A seam scanner rides beside the torch of a welding robot. Its case is an open aluminium box, 120 × 176 mm with 5 mm corners, and needs a cover. The rim has four M3 threads, 9 mm deep, at x ±54 and y ±82 from its centre. The carrying plate on one long side stands 3 mm above the rim. Cables hang close by and the scanner is dipped into corners between plates, so nothing should stand out that could catch. Expect spatter and the odd knock. Fitters open the cover to reach the cameras. Every gram counts on the tool. 1,000 a year.

A flat plate is enough, laser cut from 3 mm aluminium 6061-T6 and then countersunk. It has the case's outline, 120 × 176 mm with 5 mm corners, so no edge overhangs.

At 3 mm the lid ends level with the carrying plate. The thickness also lets an M3 countersunk head sink fully: the cone is 6.8 mm wide and 1.7 mm deep, which leaves 1.3 mm of straight hole under it. In a 1.5 mm sheet the cone would break through.

The plate weighs about 170 g (120 × 176 × 3 mm at 2.7 g/cm³). It is stiff enough for a knock without ribs or folded edges.

Four 3.4 mm holes match the threads in the rim. The edges are tumbled, and a dark powder coat covers the plate.

CAD program (build123d, mm):

```python
"""Scanner lid."""

import math
from collections import namedtuple
from build123d import *

PITCH = {3: 0.5, 4: 0.7, 5: 0.8, 6: 1, 8: 1.25, 10: 1.5, 12: 1, 34: 1.5, 55: 1}  # fine from M12 on
CLEAR = {3: 3.4, 4: 4.5, 5: 5.5, 6: 6.6, 8: 9, 10: 11}
FLAT_HEAD = {3: (6.72, 2), 4: (8.96, 2.5)}  # ISO 10642: head, key
SCANNER_SIZE = (120, 176, 46)
SCANNER_LID = 3
SCANNER_LID_SCREWS = [(x, y) for x in (-54, 54) for y in (-82, 82)]
FORE = (1, 0, 0)
LEFT = (0, 1, 0)
UP = (0, 0, 1)


def on(at, way, spin=0):
    """A frame at a point, with its Z along way."""
    across = LEFT if abs(Vector(way).X) > 0.99 else FORE
    return Plane(at, x_dir=across, z_dir=way).location * Rot(0, 0, spin)


def spot(frame, *point):
    return tuple((frame * Pos(*point)).position)


def heading(frame, way=UP):
    return tuple(Vector(spot(frame, *way)) - frame.position)


def corners_of(width, height):
    return [(-width / 2, -height / 2), (width / 2, -height / 2), (width / 2, height / 2), (-width / 2, height / 2)]


def shifted(points, u, v=0):
    return [(x + u, y + v) for x, y in points]


def rounded_corners(width, height, radius, u=0, v=0):
    return [(*p, radius) for p in shifted(corners_of(width, height), u, v)]


def flat_holes(points, z):
    return [(*p, z) for p in points]


def rounded(corners):
    """Each corner (u, v, radius) as its arc's start, middle and end; a sharp corner is one point."""
    arcs = []
    for k, corner in enumerate(corners):
        here = Vector(corner[:2])
        if len(corner) < 3 or not corner[2]:
            arcs.append([here])
            continue
        back, ahead = ((Vector(corners[(k + step) % len(corners)][:2]) - here).normalized() for step in (-1, 1))
        half = math.acos(back.dot(ahead)) / 2
        run, sag = corner[2] / math.tan(half), corner[2] / math.sin(half) - corner[2]
        arcs.append([here + back * run, here + (back + ahead).normalized() * sag, here + ahead * run])
    return arcs


def outline(plane, corners):
    """A sketch of a polygon with rounded corners."""
    arcs = rounded(corners)
    with BuildSketch(plane) as sketch:
        with BuildLine():
            for arc, following in zip(arcs, arcs[1:] + arcs[:1]):
                if len(arc) == 3:
                    ThreePointArc(*arc)
                if (following[0] - arc[-1]).length > 1e-6:
                    Line(arc[-1], following[0])
        make_face()
    return sketch.sketch


def spin(corners, frame=Location(), mode=Mode.ADD):
    """Revolves corners (radius, z) about the frame's Z."""
    revolve(outline(Plane(frame * Plane.XZ.location), corners), Axis(frame.position, heading(frame)), mode=mode)


Cut = namedtuple("Cut", "kind name way spots d depth more", defaults=[0])


def drilled(name, way, mouths, d, depth, countersink=0):
    return Cut("drill", name, way, mouths, d, depth, max(countersink - d, 0) / 2)


def cutter(cut):
    """What a cut takes away."""
    if cut.kind == "pocket":
        return [Solid.extrude(face, Vector(cut.way) * cut.depth) for face in cut.more().faces()]
    if cut.kind == "notch":
        inner, outer = map(Vector, cut.spots)
        with BuildSketch(Plane((inner + outer) / 2, x_dir=outer - inner, z_dir=cut.way)) as slot:
            SlotCenterToCenter((outer - inner).length, cut.d)
        return [Solid.extrude(slot.sketch.face(), Vector(cut.way) * -cut.depth)]
    r, hollow = cut.d / 2, cut.more / 2 * (cut.kind in ("spigot", "groove"))
    if hollow:
        wall = [(r, 0), (r, -cut.depth)]
    elif cut.kind == "tap":
        core = r - PITCH[cut.d] / 2
        wall = [(r, 0), (r, -cut.depth), (core, -cut.depth), (core, -cut.more)]
    else:
        wall = [(r + cut.more, 0), (r, -cut.more), (r, -cut.depth)][not cut.more:]
    if cut.kind == "ream":
        wall += [(r - 0.1, -cut.depth), (r - 0.1, -cut.depth - 1)]
    point = r * math.tan(math.radians(20)) * (cut.kind == "ream")
    with BuildPart() as tool:
        spin([(hollow, 0), *wall, (hollow, wall[-1][1] - point)])
    return [tool.part.solid().moved(on(at, cut.way)) for at in cut.spots]


def machine(cuts):
    for cut in cuts:
        add(cutter(cut), mode=Mode.SUBTRACT)


SCANNER_LID_CUTS = [drilled("Screws", UP, flat_holes(SCANNER_LID_SCREWS, SCANNER_LID), CLEAR[3], SCANNER_LID, FLAT_HEAD[3][0] + 0.1)]
corners = rounded_corners(*SCANNER_SIZE[:2], 5)
thick = SCANNER_LID
cuts = SCANNER_LID_CUTS

with BuildPart() as part:
    extrude(outline(Plane.XY, corners), thick, UP)
    machine(cuts)

result = part.part
```
